Design the sheet for a motor core 9.8 mm high that carries 24 coils inside a ring of 28 magnets. Measured from the axis, the magnets' faces run at radius 31.3 mm and the core sits on a hub of 34.96 mm diameter. A 2 mm key pin stands at radius 17.3, in line with a tooth. Each tooth takes 12.5 turns of 0.7 mm wire over 0.1 mm of coating, laid in through the slot's mouth. The field alternates at 1,512 Hz with about 45 µWb a tooth. The yearly need is 147,000 sheets.

At 1,512 Hz eddy loss rules, and it goes with thickness squared, so the sheet is 0.2 mm, grade NO20-1200, and 49 make the core. M270-35A is only the nearest common grade, and comes 0.35 mm thick. That number of sheets pays for a progressive die.

The outside is 62 mm, which leaves a 0.3 mm air gap. A tooth 2.8 mm wide carries 45 µWb / (2.8 × 9.8 mm²) = 1.6 T, about as much as the steel takes well. The yoke carries half the flux, so 2 mm is enough. Slots run from 19.5 to 29.8 mm, which holds thirteen wires in one layer along a tooth. The 1.9 mm mouth lets the wire in, and the shoes beside it gather flux and keep the coil from sliding out. Slot corners are rounded 0.4 and 0.2 mm. The key's notch has 0.15 mm of play and lies behind a tooth, where the yoke has metal to spare.

The part in build123d (millimetres):

```python
"""Stator lamination."""

import math
from build123d import *

SLOTS, STATOR_D, STATOR_BORE = 24, 62, 35
SHEET_T = 0.2
TOOTH_W, TOOTH_ROOT, SHOE_UNDER, SHOE_RISE, SLOT_MOUTH = 2.8, 19.5, 29.8, 0.2, 1.9
SLOT_CORNER, SHOE_CORNER, SLOT_RUN_OUT = 0.4, 0.2, 0.35
KEY_D = 2
KEY_R = 17.3
KEY_PLAY = 0.15
KEY_TOOTH = 2  # the key lies behind this tooth
TOOTH_PITCH = 360 / SLOTS
KEY_ANGLE = (KEY_TOOTH + 0.5) * TOOTH_PITCH


def polar(r, angle):
    return r * math.cos(math.radians(angle)), r * math.sin(math.radians(angle))


def turned(x, y, angle):
    """The point (x, y) turned about the axis."""
    c, s = polar(1, angle)
    return x * c - y * s, x * s + y * c


def slot_corners():
    """Corners (x, y, radius) of the stator slot on +x, from the root out through the mouth and back."""
    root, shoe = (turned(u, -TOOTH_W / 2, TOOTH_PITCH / 2) for u in (TOOTH_ROOT, SHOE_UNDER))
    upper = [(*root, SLOT_CORNER), (*shoe, SLOT_CORNER), (shoe[0] + 2 * SHOE_RISE, SLOT_MOUTH / 2, SHOE_CORNER), (STATOR_D / 2 + SLOT_RUN_OUT, SLOT_MOUTH / 2, SHOE_CORNER)]
    return [(x, -y, r) for x, y, r in upper] + upper[::-1]


with BuildSketch() as slot:
    Polygon(*[corner[:2] for corner in slot_corners()], align=None)
    for x, y, r in slot_corners():
        fillet(slot.vertices().sort_by_distance((x, y, 0))[0], r)
with BuildPart() as sheet:
    with BuildSketch():
        Circle(STATOR_D / 2)
        Circle(STATOR_BORE / 2, mode=Mode.SUBTRACT)
        with PolarLocations(0, SLOTS):
            add(slot.sketch, mode=Mode.SUBTRACT)
        with Locations(polar(KEY_R, KEY_ANGLE)):
            Circle((KEY_D + KEY_PLAY) / 2, mode=Mode.SUBTRACT)
    extrude(amount=SHEET_T)

result = sheet.part
```
